- Right-hand horn of a toy bull. A child turns it by hand to any angle and must be able to take it off without a tool. 50,000 a year.
- Datum: the horn's turning axis; distances run out from the robot's middle plane.
- Body: outer wall at 37.5. Bore 6.65 mm at the mouth, 6.5 mm at 30. An end wall from 30 to 28 has a slot 6.5 mm long fore and aft, 4 mm high.
- Loose socket ring: 37.7 to 42.3, bore 7.6 mm. With the horn up, a notch about 2 mm wide and 1.1 mm deep runs fore and aft across its outer face; it must turn with the horn.
- O-ring between socket and body, 2 mm cord squeezed to 1.7 mm, gives the friction.
- Load: 30 N down, 67.7 mm out.
- Tyre: nearest point 22.9 mm from the axis, between 43.7 and 59.5 out.

Taking off by hand and turning by hand suggest one feature for both: a bayonet. The peg ends in a T-head, 3.8 mm thick and 6.3 mm wide. It passes the slot only when the horn points straight back or forward; with the horn up it lies across the slot and holds.

The horn is glossy black ABS, injection moulded and parted on its middle plane. It curves outward first and then rises 19.7 mm, less than the 22.9 mm to the tyre, so it can turn all round. It is cored from behind to a 2.2 mm wall, which avoids sink marks. A small key in front of the axis fits the socket's notch.

The peg's shank is cored by a 1.8 mm slot, while its head stays solid. At the wall 30 N x 30.2 mm on 6.5 mm gives about 34 MPa with the horn up, close to what ABS bears, and more with the horn turned back, where the slot weakens it more. The socket's rim touches the wall after 0.2 mm and shares the load, but this needs a test.

The model, in build123d:

```python
"""Right horn, as seen from the bull's front. z is the turning axis and runs out from the robot's middle plane; x points back, y up."""

import math
from functools import cache
from build123d import *

DRAFT, LOW_DRAFT = 1.0, 0.6  # outer walls; ribs, bosses and bores
LEAD_IN = 0.3


def polar(r, angle, centre=(0, 0)):
    return centre[0] + r * math.cos(math.radians(angle)), centre[1] + r * math.sin(math.radians(angle))


def slope(angle):
    return math.tan(math.radians(angle))


HORN_ROWS = [(42.3, 0, 7.1), (48, 0.1, 6.6), (53.5, 0.4, 6.0), (59, 1.2, 5.6), (64, 3.0, 5.3), (67.7, 6.2, 4.9),
             (69.6, 10.3, 4.4), (70.2, 14.5, 3.9), (70.2, 19.7, 3.6)]
HORN_WALL, HORN_PEG_D, HORN_KEY_W, HORN_KEY_H = 2.2, 6.5, 1.8, 1.1
HORN_BOSS_X, BAYONET_W, BAYONET_T, HORN_HEAD_L = 28, 4, 2, 2.6  # the peg's T-head passes a slot at the end of its bore, and turns behind it
SOCKET_X = 37.7
SOCKET_R1 = 7.7
SOCKET_BORE = 7.6


def post(a, b, d, mode=Mode.ADD, draft=LOW_DRAFT):
    """A round boss or core from point a, where it is d across, narrowing to point b."""
    way = Vector(b) - Vector(a)
    plane = Plane(a, z_dir=way)
    if draft:
        add(Solid.make_cone(d / 2, d / 2 - way.length * slope(draft), way.length, plane), mode=mode)
    else:
        add(Solid.make_cylinder(d / 2, way.length, plane), mode=mode)


def turned(*corners, mode=Mode.ADD):
    """Revolves the section with these (radius, z) corners about z."""
    revolve(Face(Wire.make_polygon([(r, 0, z) for r, z in corners])), Axis.Z, mode=mode)


def drawn(shape, plane, start, end, draft=0.0, mode=Mode.ADD):
    """Extrudes a flat shape from start to end along the plane's normal, narrowing by the draft."""
    for face in (plane.offset(start) * shape).faces():
        face = face if face.normal_at().dot(plane.z_dir) * (end - start) > 0 else -face
        extrude(face, abs(end - start), taper=draft, mode=mode)


def rect(u0, u1, v0, v1, r=0.0):
    face = Face(Wire.make_polygon([(u0, v0), (u1, v0), (u1, v1), (u0, v1)]))
    return face.fillet_2d(r, face.vertices()) if r else face


def polygon(*corners):
    return Face(Wire.make_polygon(corners))


def belt(*rounds):
    """The outline drawn tight round (u, v, radius) circles, listed counter-clockwise."""
    pairs = list(zip(rounds, rounds[1:] + rounds[:1]))
    normals = [math.degrees(math.atan2(b[1] - a[1], b[0] - a[0]) - math.acos((a[2] - b[2]) / math.dist(a[:2], b[:2]))) for a, b in pairs]
    edges = []
    for k, (a, b) in enumerate(pairs):
        sweep_angle = (normals[k] - normals[k - 1]) % 360
        if a[2]:
            edges.append(Edge.make_three_point_arc(*(polar(a[2], normals[k] - sweep_angle * t, a) for t in (1, 0.5, 0))))
        edges.append(Edge.make_line(polar(a[2], normals[k], a), polar(b[2], normals[k], b)))
    return Face(Wire(edges))


SIDE = Plane.YZ
FRONT = Plane.XZ  # (x, z) along -y


def horn_key(grow=0.0):
    face, w = HORN_ROWS[0][0], HORN_KEY_W / 2 + grow
    return belt((0, face - HORN_KEY_H + 0.6, 0.6 + grow), (w + 0.3, face + 0.3, 0), (-w - 0.3, face + 0.3, 0))


@cache
def horn_sections(count=15):
    """(plane, radius) at even steps along the horn; the plane's x points back."""
    line = Edge.make_spline([(0, rise, out) for out, rise, _ in HORN_ROWS], tangents=[(0, 0, 1), (0, 1, 0)])
    marks = [line.param_at_point((0, rise, out)) for out, rise, _ in HORN_ROWS]
    sections = []
    for k in range(count):
        t = k / (count - 1)
        i = max(j for j in range(len(marks) - 1) if marks[j] <= t + 1e-6)
        share = (t - marks[i]) / (marks[i + 1] - marks[i])
        sections.append((Plane(line @ t, x_dir=(1, 0, 0), z_dir=line % t), HORN_ROWS[i][2] + share * (HORN_ROWS[i + 1][2] - HORN_ROWS[i][2])))
    return sections


@cache
def horn_scoop(wall=HORN_WALL):
    """What is cored out of the horn from behind"""
    wires, inner = [], horn_sections()[1:-1]
    for k, (plane, r) in enumerate(inner):
        w, tilt = r - wall, {0: -2, len(inner) - 1: 2}.get(k, 0)
        lean = Plane(plane.origin, x_dir=plane.x_dir + plane.z_dir * slope(tilt), z_dir=plane.z_dir - plane.x_dir * slope(tilt))
        nose, flare = [polar(w, a) for a in (93, 180, 267)], w + 9 * slope(3)
        wires.append(lean * Wire([Edge.make_three_point_arc(*nose), *Wire.make_polygon([nose[2], (9, -flare), (9, flare), nose[0]], close=False).edges()]))
    return Solid.make_loft(wires)


@cache
def make_right_horn():
    face, r, root, tip = HORN_ROWS[0][0], HORN_PEG_D / 2 - 0.08, SOCKET_BORE / 2 - 0.05, HORN_BOSS_X - HORN_HEAD_L
    neck, shank = BAYONET_W / 2 - 0.1, HORN_BOSS_X + BAYONET_T + 0.3
    with BuildPart() as horn:
        add(Solid.make_loft([plane * Wire.make_circle(radius) for plane, radius in horn_sections()]))
        fillet(horn.faces().sort_by(Axis.Y)[-1].edges(), 1.2)
        add(horn_scoop(), mode=Mode.SUBTRACT)
        shoulder = [(0, face), (8, face + 8 * slope(LOW_DRAFT)), (8, face - 1), (-8, face - 1), (-8, face + 8 * slope(LOW_DRAFT))]
        drawn(Face(Wire.make_polygon([(u, v + 0.01) for u, v in shoulder])), FRONT, -9, 9, mode=Mode.SUBTRACT)  # draft on the shoulder
        with BuildPart():  # peg with a T-head, which comes free when the horn points straight back or forward
            turned((0, tip), (r - 0.6, tip), (r, tip + 0.6), (r, HORN_BOSS_X), (neck, HORN_BOSS_X), (neck, shank), (r - LEAD_IN, shank), (r, shank + LEAD_IN),
                   (r + (SOCKET_X + 1 - shank) * slope(LOW_DRAFT), SOCKET_X + 1), (root, SOCKET_X + 1.6), (root, face + 0.3), (0, face + 0.3))
            for s in (-1, 1):  # flats, with a lead-in
                flat = polygon((s * (neck - 0.5), tip), (s * neck, tip + 0.6), (s * neck, HORN_BOSS_X), (s * 5, HORN_BOSS_X), (s * 5, tip))
                drawn(flat, FRONT, -5, 5, mode=Mode.SUBTRACT)
            drawn(rect(-0.9, 0.9, shank + 1, face - HORN_KEY_H - 0.1, 0.8), SIDE, 4, -1, DRAFT, Mode.SUBTRACT)  # cored from behind
        with BuildPart():
            drawn(horn_key(), SIDE, 0, -SOCKET_R1)
            post((0, 0, face - 2), (0, 0, face + 0.2), 2 * HORN_ROWS[0][2] + 0.2, Mode.INTERSECT, draft=0)
    return horn.part


result = make_right_horn()
```
